A flooded electric motor hangs inside a propeller duct, ahead of the propeller. Your part houses it and holds it there, in salt water. Datum: motor axis, y aft, z up.

The duct's bore has a radius of 53.1 mm at y 61. There its crown has a 14.2 mm hole, and fixings 10.5 mm fore and aft. The rotor is 38 mm across from y 20.5 to 56, with a 13 mm boss forward to y 14.5. The motor's end plate closes the housing at y 72: pilot 40.8 mm, three fixings at radius 26.5, one straight down. Water leaves through the plate, by six 4.5 mm holes and by a drain window inward of each fixing, which reaches out to radius 21. Pegs on the front guard, at radius 18.4, end at y 9.9 and should meet something solid if the guard is knocked.

Three 2.4 mm leads rise from the motor at y 61, radius 13, and leave through the crown. They are threaded before the rotor slides in past them.

Loads: 90 N forward on the axis, 0.9 N m of torque. Water must flow through and drain. 24,000 a year.

The thrust bends whatever joins the motor to the duct. I use one round, hollow stem, which disturbs the flow little and carries the leads. Its neck, 14 mm outside and about 8 inside, lies up to 33 mm from the axis. The thrust's 3.0 N m there and the torque's 0.9 N m, at right angles, make 3.1 N m; over 238 mm3 that is 13 MPa. PBT with 30% glass bears that easily and hardly swells in water. Above the neck the stem widens to 19 mm, with a boss fore and aft for the two screws.

The can is moulded in one piece with the stem. Its bore narrows forward by 1°, which still leaves the rotor 0.7 mm. The same slope leads water to the mouth when the axis is level.

A groove 8 mm wide runs along the crown from the mouth to the stem; the leads lie in it while the rotor passes. Six 4.5 mm holes in the front wall let cooling water in. That wall is 2.4 mm thick and takes the guard's pegs.

CAD program (build123d, mm):

```python
"""Motor can. The motor's fairing, with the hollow stem by which it hangs in the duct."""

import math
from build123d import *

DRAFT, RIB_DRAFT = 1.0, 0.6
SMALL_PILOT = 2.3
SMALL_BOSS = 6.6
SEAT = 2.5  # from the top of the stem's neck up to the start of its wider bore
DUCT_R = 58
DUCT_FRONT, DUCT_L = 1, 118
MOUTH_DEPTH = 12
BORE_R = (53.8, 52.5)
CAN_Y, CAN_R, CAN_BORE_R, CAN_END = (10.5, 72), 22.5, 20.6, 2.4
BAND_Y, BAND_R = 54, 23.5
STEM_Y, STEM_D, STEM_HEAD_D, STEM_HEAD_Z = 61, 14, 19, 33
STEM_BORE, STEM_HEAD_BORE, STEM_SPIGOT, STEM_SCREW_Y, STEM_BOSS_Z = 8, 11, (14, 2.5), 10.5, 41
CAN_EAR_R, CAN_EARS = 26.5, (30, 150, 270)
VENT_R, VENT_D = 14.5, 4.5  # the motor runs flooded
LEAD_GROOVE_W, LEAD_GROOVE_R, LEAD_GROOVE_WALL = 8, 22.4, 2  # the leads lie in it while the rotor passes
CHAMFER = 0.4


def tan(angle):
    return math.tan(math.radians(angle))


def polar(r, angle):
    return r * math.cos(math.radians(angle)), r * math.sin(math.radians(angle))


def peg(x, y, z, to, d, draft=RIB_DRAFT):
    """An upright boss or hole, d across at z, that widens by the draft on its way to the other height."""
    base = Plane((x, y, z), x_dir=(1, 0, 0), z_dir=(0, 0, math.copysign(1, to - z)))
    if not draft:
        return Solid.make_cylinder(d / 2, abs(to - z), base)
    return Solid.make_cone(d / 2, d / 2 + abs(to - z) * tan(draft), abs(to - z), base)


def rounded_outline(x, y, z, w, l, r):
    outline = Wire.make_rect(w, l)
    return Pos(x, y, z) * (outline.fillet_2d(r, outline.vertices()) if r else outline)


def pad(x, y, z, to, w, l, r=0, draft=RIB_DRAFT):
    """An upright block, rib or pocket, w by l at z, that widens by the draft on its way to the other height."""
    ends = [rounded_outline(x, y, height, w + 2 * more, l + 2 * more, r and r + more) for height, more in ((z, 0), (to, abs(to - z) * tan(draft)))]
    return Solid.make_loft(ends, ruled=True)


def rod(x, z, y, to, d, draft=0.0):
    """A peg that lies along y."""
    return peg(x, -z, y, to, d, draft).rotate(Axis.X, -90)


def grown(outline, more):
    """Width, length and corner radius of a rounded outline, offset by more."""
    return outline[0] + 2 * more, outline[1] + 2 * more, outline[2] + more


def bore_body():
    """The duct's bore between the wider seats at its two ends, as a solid."""
    start, end = DUCT_FRONT + MOUTH_DEPTH, DUCT_FRONT + DUCT_L - MOUTH_DEPTH
    return Solid.make_cone(*BORE_R, end - start, Plane((0, start, 0), x_dir=(1, 0, -1), z_dir=(0, 1, 0)))


def stem_holes():
    """The way of the motor's leads, and the pilots of the stem's two screws."""
    way = [peg(0, STEM_Y, CAN_BORE_R - 2, DUCT_R, STEM_BORE - 0.1), peg(0, STEM_Y, STEM_HEAD_Z + SEAT, DUCT_R, STEM_HEAD_BORE - 0.4)]
    return way + [peg(0, STEM_Y + step * STEM_SCREW_Y, STEM_BOSS_Z + 2, DUCT_R, SMALL_PILOT - 0.2) for step in (1, -1)]


def lead_groove(more=0.0):
    """The groove in the can's crown, from the mouth to the stem's bore; it widens aft."""
    rings = [Pos(0, y, 0) * Rot(-90, 0, 0) * rounded_outline(0, 4 - LEAD_GROOVE_R, 0, *grown((LEAD_GROOVE_W, 8, 1), more + (y - STEM_Y) * tan(DRAFT) * (-1 if more else 1)))
             for y in (STEM_Y, CAN_Y[1] + (0 if more else 1))]
    return Solid.make_loft(rings, ruled=True)


front, rear = CAN_Y
taper = lambda length: length * tan(DRAFT)
with BuildPart() as stem:
    add([peg(0, STEM_Y, CAN_R - 3, STEM_HEAD_Z, STEM_D, 0), peg(0, STEM_Y, STEM_HEAD_Z, DUCT_R, STEM_HEAD_D, 0)])
    for step in (1, -1):
        with BuildSketch(Plane.XY.offset(STEM_BOSS_Z)):
            with Locations((0, STEM_Y)):
                Circle(SMALL_BOSS / 2 + 0.3)
            with Locations((0, STEM_Y + step * STEM_SCREW_Y)):
                Circle(SMALL_BOSS / 2)
            with Locations((0, STEM_Y + step * STEM_SCREW_Y / 2)):
                Trapezoid(SMALL_BOSS + 0.6, STEM_SCREW_Y, 90 - math.degrees(0.3 / STEM_SCREW_Y), rotation=90 - 90 * step)
        extrude(amount=DUCT_R - STEM_BOSS_Z)
    add(bore_body(), mode=Mode.INTERSECT)
    add(peg(0, STEM_Y, BORE_R[1] - 2, BORE_R[0] + STEM_SPIGOT[1] - 0.6, STEM_SPIGOT[0], 0))
    chamfer(stem.edges().group_by(Axis.Z)[-1], CHAMFER)
with BuildPart() as can:
    with BuildSketch(Plane(origin=(0, 0, 0), x_dir=(1, 0, -1), z_dir=(1, 0, 1))) as side:
        Polygon((0, front), (CAN_R - taper(BAND_Y - front), front), (CAN_R, BAND_Y - 1), (BAND_R - taper(STEM_Y - BAND_Y), BAND_Y), (BAND_R, STEM_Y), (BAND_R - taper(rear - STEM_Y), rear), (0, rear), align=None)
        fillet(side.vertices().sort_by_distance((CAN_R, front))[0], 2.5)
    revolve(axis=Axis.Y)
    add([stem.part, lead_groove(LEAD_GROOVE_WALL)])
    for angle in CAN_EARS:
        turn = Rot(0, -angle, 0)
        add(turn * rod(CAN_EAR_R, 0, rear, STEM_Y, SMALL_BOSS, DRAFT))
        add(turn * Solid.make_sphere(SMALL_BOSS / 2 + taper(rear - STEM_Y), Plane((CAN_EAR_R, STEM_Y, 0), x_dir=(-1, 0, 0), z_dir=(0, -1, 0)), 0, 90))
        add(turn * pad(CAN_EAR_R - 3, 0, rear, STEM_Y, 4, 4).rotate(Axis.X, -90))
    add(rod(0, 0, rear + 1, front + CAN_END, 2 * CAN_BORE_R, -DRAFT), mode=Mode.SUBTRACT)
    add(rod(0, 0, rear - CHAMFER, rear + 0.1, 2 * CAN_BORE_R - 0.1, 45), mode=Mode.SUBTRACT)
    holes = stem_holes() + [rod(*polar(CAN_EAR_R, angle), STEM_Y + 1, rear + 1, SMALL_PILOT - 0.2, RIB_DRAFT) for angle in CAN_EARS]
    holes += [rod(*polar(VENT_R, angle), front - 1, front + CAN_END + 1, VENT_D) for angle in range(0, 360, 60)]
    add([*holes, lead_groove()], mode=Mode.SUBTRACT)

result = can.part
```
